The hand of a robot wrist tilts about axis y and carries the tool's drive on axis x. Datum: where they cross.

- y = 52: reducer case, 112 mm pilot, 24 M5 on 146 mm.
- y = −54: ball bearing 80 × 13, then a shaft seal 68 × 8 further in.
- x = 104: second reducer, 100 mm pilot, 16 M5 on 127 mm.
- Round the datum: 54 mm mitre gears in oil, to be filled and drained.
- Stop: a fixed 16 mm pin, 55 mm behind y, enters 6 mm past the y = −54 face with a 1.6 mm end chamfer. Tilt ends at ±122°.
- Gauges: M8 along x at (104, −81, 0); a bar on two M4 at x = 87 and 99, z = −71.
- Lead clip: two M5 at (94, 86, ±8).

Beyond y = −61 stands a belt case, 55 mm in radius round y and running straight back, 110 mm high. Round y an 84 mm boss on it comes up to y = −56, and the stop pin's rib to −57. On its nose a 15 mm boss, with the notch for the first gauge, reaches x = 68 at y = −81. Behind y, stay within 110 mm. Peak torques are 610 N m about y and 410 about x. 100 a year.

Three bearing faces round an oil-tight hollow call for a cored casting. At 100 a year that means sand, in A356 treated to T6 before machining, since every kilogram here loads the whole arm. Seats are cast with 3 mm of stock, then bored, drilled and tapped.

A 164 mm barrel lies along the tilt axis and a neck of up to 140 mm leads to the second reducer. The barrel's 122 mm core leaves a 21 mm wall, and the M5 circle of 146 mm sits 9 mm inside its rim. The neck is cast 4 mm clear of the belt case at every tilt. An ear, a pad and a lug carry gauges and clip. Two M12 oil holes open below and behind.

The stop is a milled groove in the far face, 17 mm wide and 8 deep, at 55 mm radius. Peak torque presses the pin with 610/0.055 = 11 kN on 16 × 4.4 mm, about 160 MPa. That is close to the alloy's yield, so a hard crash may mark the groove.

The model, in FreeCAD:

```python
"""Tilting housing."""

import math
import FreeCAD as App
import Part
from FreeCAD import Vector

LIMITS = {"A1": (-185, 185), "A2": (-135, 35), "A3": (-120, 158), "A5": (-119, 119)}  # degrees; A5 is the tilt about y, and A6 in the names below is the tool's turn about x
OVERRUN = 3  # the stops lie this many degrees past the range
PITCH = {3: 0.5, 4: 0.7, 5: 0.8, 6: 1, 8: 1.25, 10: 1.5, 12: 1.75, 16: 2, 20: 2.5}
PRESS = 0.02    # pressed hubs, bearing seats (N7) and key seats (P9) are this much under size
LEAD_IN = 0.5
STOCK = 3       # on cast faces that are machined
X, Y, Z = Vector(1, 0, 0), Vector(0, 1, 0), Vector(0, 0, 1)
WAY = {"x": X, "y": Y}


def at(point, z=Z, x=None):
    """A place whose z points along z, which is one of the main directions."""
    if x is None:
        x = Z if abs(z.x) > 0.99 else X
    return App.Placement(Vector(point), App.Rotation(x, z.cross(x), z, "ZXY"))


def pos(x, y, z):
    return App.Placement(Vector(x, y, z), App.Rotation())


def polar(r, angle, centre=(0, 0)):
    return centre[0] + r * math.cos(math.radians(angle)), centre[1] + r * math.sin(math.radians(angle))


def ring(d, count, z=0, first=0):
    """Places on a pitch circle."""
    return [pos(*polar(d / 2, first + 360 * k / count), z) for k in range(count)]


def level(axis, value):
    """The sketch plane across an axis. Its coordinates are y z or x z."""
    return at(X * value, X, Y) if axis == "x" else at(Y * value, -Y, X)


def line(a, b):
    return Part.LineSegment(Vector(*a), Vector(*b)).toShape()


def arc(a, b, c):
    return Part.Arc(Vector(*a), Vector(*b), Vector(*c)).toShape()


def outline(points):
    """A polygon. A third number rounds that corner."""
    places = [Vector(p[0], p[1], 0) for p in points]
    rounded = []
    for k, p in enumerate(points):
        corner = places[k]
        r = p[2] if len(p) > 2 else 0
        if not r:
            rounded.append((corner, None, corner))
            continue
        a = (places[k - 1] - corner).normalize()
        b = (places[(k + 1) % len(places)] - corner).normalize()
        half = a.getAngle(b) / 2
        inward = (a + b).normalize()
        reach = r / math.tan(half)
        rounded.append((corner + a * reach, corner + inward * (r / math.sin(half) - r), corner + b * reach))
    edges = []
    for (start, middle, end), after in zip(rounded, rounded[1:] + rounded[:1]):
        if middle is not None:
            edges.append(arc(start, middle, end))
        edges.append(line(end, after[0]))
    return Part.Face(Part.Wire(edges))


def corners(u0, u1, v0, v1, r=0):
    return [(u0, v0, r), (u1, v0, r), (u1, v1, r), (u0, v1, r)]


def band(circles):
    """The outline of a band drawn round circles (u, v, r), which are listed anticlockwise."""
    normals = [math.degrees(math.atan2(b[1] - a[1], b[0] - a[0]) - math.acos((a[2] - b[2]) / math.hypot(b[0] - a[0], b[1] - a[1])))
               for a, b in zip(circles, circles[1:] + circles[:1])]
    edges = []
    for k, (c, after) in enumerate(zip(circles, circles[1:] + circles[:1])):
        start, turn = normals[k - 1], (normals[k] - normals[k - 1]) % 360
        edges.append(arc(*(polar(c[2], start + turn * f, c) for f in (0, 0.5, 1))))
        edges.append(line(polar(c[2], normals[k], c), polar(after[2], normals[k], after)))
    return Part.Face(Part.Wire(edges))


def prism(axis, sketch, start, end):
    """Extrudes a sketch along an axis."""
    return sketch.transformed(level(axis, start).toMatrix()).extrude(WAY[axis] * (end - start))


def turned(profile, place):
    """Revolves a profile of (diameter, z) about the z of a place. The seam lies on the side of its x."""
    face = outline([(p[0] / 2, *p[1:]) for p in profile]).transformed(level("y", 0).toMatrix())
    return face.revolve(Vector(0, 0, 0), Z, 360).transformed(place.toMatrix())


def arc_groove(axis, r, half, width, start, end):
    """A groove with round ends, half an angle to each side of the negative first coordinate."""
    first, last = 180 - half, 180 + half
    inner, outer = r - width / 2, r + width / 2
    edges = [
        arc(polar(outer, first), polar(outer, 180), polar(outer, last)),
        arc(polar(outer, last), polar(width / 2, last + 90, polar(r, last)), polar(inner, last)),
        arc(polar(inner, last), polar(inner, 180), polar(inner, first)),
        arc(polar(inner, first), polar(width / 2, first - 90, polar(r, first)), polar(outer, first)),
    ]
    return prism(axis, Part.Face(Part.Wire(edges)), start, end)


# Machined features start at place and go down its z by depth

def seat(place, d, depth, above=0):
    """A flat floor, with stock above the mouth."""
    return turned([(0, above), (d, above), (d, -depth), (0, -depth)], place)


def bore(place, d, depth):
    """A seat that fits."""
    return turned([(0, 0), (d + 2 * LEAD_IN, 0), (d, -LEAD_IN), (d, -depth), (0, -depth)], place)


def tap(place, d, depth, blind=False):
    steps = [(0, 0), (d, 0), (d, -depth)]
    if not blind:
        return turned(steps + [(0, -depth)], place)
    core, deep = d - PITCH[d], depth + 2 * PITCH[d]
    steps += [(core, -depth), (core, -deep), (0, -deep - core / 2 * math.tan(math.radians(20)))]
    return turned(steps, place)


def pocket(place, points, depth):
    return outline(points).extrude(Z * -depth).transformed(place.toMatrix())


class Screws:
    """A pattern of screws. A place is the face that the head bears on; grip is what they pass before the thread."""

    def __init__(self, d, length, grip, places):
        self.d, self.length, self.grip, self.places = d, length, grip, places

    def tapped(self, frame):
        depth = math.ceil(self.length - self.grip + 1.5 * PITCH[self.d])
        return [tap(frame * p * pos(0, 0, -self.grip), self.d, depth, blind=True) for p in self.places]


BEARINGS = {"6001": (12, 28, 8), "6005": (25, 47, 12), "6901": (12, 24, 6), "6906": (30, 47, 9), "6909": (45, 68, 12), "6911": (55, 80, 13)}
SEALS = {"Shaft seal": (52, 72, 10), "Tube seal": (32, 42, 7), "Inner seal": (15, 24, 5), "Sleeve seal": (28, 40, 7), "Cross seal": (12, 19, 5), "Hand seal": (55, 68, 8)}


def spot_face(place, d, above):
    return seat(place * pos(0, 0, above), d, above)


CROSS_X = -256
TILT_AXIS = at((0, 0, 0), -Y, -X)
HAND_SEAL_GAP = 0.5
CASE_R = 55
STOP_ARC = LIMITS["A5"][1] + OVERRUN
A5_SEAT_Y = 52
A5_CASE = 38
A5_PILOT = 112
A5_SEAT = at((0, A5_SEAT_Y, 0), Y, -X)
A5_CASE_SCREWS = Screws(5, 50, A5_CASE, ring(146, 24, A5_CASE, 7.5))
STOP_PIN_R = 55
STOP_PIN_D = 16
A5_GAUGE_Y, A6_SEAT_X = -81, 104


def belt_case_outline(inset=0):
    return band([(CROSS_X, 0, CASE_R - inset), (0, 0, CASE_R - inset)])


BARREL_D = 164
BARREL_FAR = -54
NECK_D = 140
A6_PILOT = 100
A6_CASE = 13
A6_SEAT = at((A6_SEAT_X, 0, 0), X, Z)
A6_CASE_SCREWS = Screws(5, 25, A6_CASE, ring(127, 16, A6_CASE, 11.25))
A5_GAUGE, A5_EAR = at((A6_SEAT_X, A5_GAUGE_Y, 0), X), 14  # in an ear on the far side, facing the notch on the belt case's nose
GAUGE_BAR = at((93, 0, -NECK_D / 2 - 1), -Z)
A6_GAUGE = Vector(38, 0, 12)
GAUGE_BAR_SCREWS = Screws(4, 20, A6_GAUGE.z, [pos(x, 0, A6_GAUGE.z) for x in (-6, 6)])
HAND_LUG = at((94, 86, 0), Y)  # takes a clip for a tool's lead
HAND_PLUGS = [App.Placement(Vector(0, 0, 0), App.Rotation(Y, angle)) * at((BARREL_D / 2 - 2, 0, 0), X) for angle in (90, 180)]  # fill and drain the oil of the last mitre pair


def tilting_room():
    room = turned([(0, 0), (62, 0), (62, 38), (100, 58, 10), (104, 78, 3), (A6_PILOT - 2 * STOCK, 82), (A6_PILOT - 2 * STOCK, A6_SEAT_X + 9), (0, A6_SEAT_X + 9)], at((0, 0, 0), X, Y))
    for sides in ((A5_SEAT_Y - 19, 60), (-60, BARREL_FAR + 10)):
        room = room.cut(prism("x", outline(corners(*sides, -60, 60)), 40, 83))
    barrel = turned([(0, BARREL_FAR - 9), (62, BARREL_FAR - 9), (62, -30), (122, -29, 12), (122, 26, 8), (A5_PILOT - 2 * STOCK, 34), (A5_PILOT - 2 * STOCK, A5_SEAT_Y + 9), (0, A5_SEAT_Y + 9)], at((0, 0, 0), Y, X))
    return room.fuse(barrel).removeSplitter()


def tilting_casting():
    neck = turned([(0, 0), (NECK_D - 16, 0), (NECK_D - 6, 70), (NECK_D, 84), (0, 84)], at((0, 0, 0), X, -Y))
    collar = turned([(0, 84), (NECK_D, 84), (NECK_D, A6_SEAT_X + STOCK), (0, A6_SEAT_X + STOCK)], at((0, 0, 0), X, Y))
    bar_pad = outline(corners(-11, 11, -16, 16, 4)).transformed((GAUGE_BAR * pos(0, 0, STOCK - 1)).toMatrix()).extrude(Z * 14)
    lug = outline(corners(-10, 10, -16, 16, 4)).transformed(HAND_LUG.toMatrix()).extrude(Y * -26)
    housing = neck.fuse([collar, bar_pad, lug]).removeSplitter()
    across = at((0, 0, 0), Y, -X)
    housing = housing.cut(turned([(0, A5_SEAT_Y + STOCK), (BARREL_D - 2, A5_SEAT_Y + STOCK), (BARREL_D - 2, 100), (0, 100)], across))
    # The neck is cast 4 clear of the belt case, wherever it tilts
    housing = housing.cut(turned([(0, -100), (172, -100), (172, BARREL_FAR - STOCK), (0, BARREL_FAR - STOCK)], across))
    for side in (-1, 1):
        case = belt_case_outline(-4).rotated(Vector(0, 0, 0), Z, side * STOP_ARC)
        housing = housing.cut(prism("y", case, -100, BARREL_FAR - STOCK))
    ear = prism("x", band([(A5_GAUGE_Y, 0, 11), (-58, 0, 16)]), A6_SEAT_X - A5_EAR, A6_SEAT_X + STOCK)
    housing = housing.fuse(ear).removeSplitter()
    barrel = turned([(0, BARREL_FAR - STOCK), (132, BARREL_FAR - STOCK), (BARREL_D, -30, 25), (BARREL_D, A5_SEAT_Y + STOCK), (0, A5_SEAT_Y + STOCK)], at((0, 0, 0), Y, X))
    housing = housing.fuse(barrel).removeSplitter()
    housing = housing.fuse(prism("x", outline(corners(-48, -18, -14, 14, 5)), -88, -50)).removeSplitter()
    return housing.cut(tilting_room())


STOP_GROOVE = ("y", STOP_PIN_R, STOP_ARC, STOP_PIN_D + 1, BARREL_FAR, BARREL_FAR + 8)
HAND_BEARING_Z = -BARREL_FAR - BEARINGS["6911"][2]
TILTING_CUTS = [
    seat(A5_SEAT * pos(0, 0, STOCK), BARREL_D + 1, STOCK, above=18),
    bore(A5_SEAT, A5_PILOT, 14),
    *A5_CASE_SCREWS.tapped(A5_SEAT),
    seat(TILT_AXIS * pos(0, 0, STOCK - BARREL_FAR), 142, STOCK, above=1),
    bore(TILT_AXIS * pos(0, 0, -BARREL_FAR), BEARINGS["6911"][1] - PRESS, BEARINGS["6911"][2]),
    bore(TILT_AXIS * pos(0, 0, HAND_BEARING_Z), SEALS["Hand seal"][1], SEALS["Hand seal"][2] + HAND_SEAL_GAP),
    seat(A6_SEAT * pos(0, 0, STOCK), NECK_D + 10, STOCK),
    bore(A6_SEAT, A6_PILOT, 20),
    *A6_CASE_SCREWS.tapped(A6_SEAT),
    spot_face(A5_GAUGE, 32, STOCK),
    tap(A5_GAUGE, 8, A5_EAR),
    pocket(GAUGE_BAR * pos(0, 0, STOCK), corners(-18, 18, -22, 22, 9), STOCK),
    *GAUGE_BAR_SCREWS.tapped(GAUGE_BAR),
    *[tap(HAND_LUG * pos(0, v, 0), 5, 10, blind=True) for v in (-8, 8)],
    *[c for p in HAND_PLUGS for c in (spot_face(p, 20, 4), tap(p, 12, 21))],
]

housing = tilting_casting()
for tool in TILTING_CUTS:
    housing = housing.cut(tool)
housing = housing.cut(arc_groove(*STOP_GROOVE))

result = housing.removeSplitter()
Part.show(result)
```
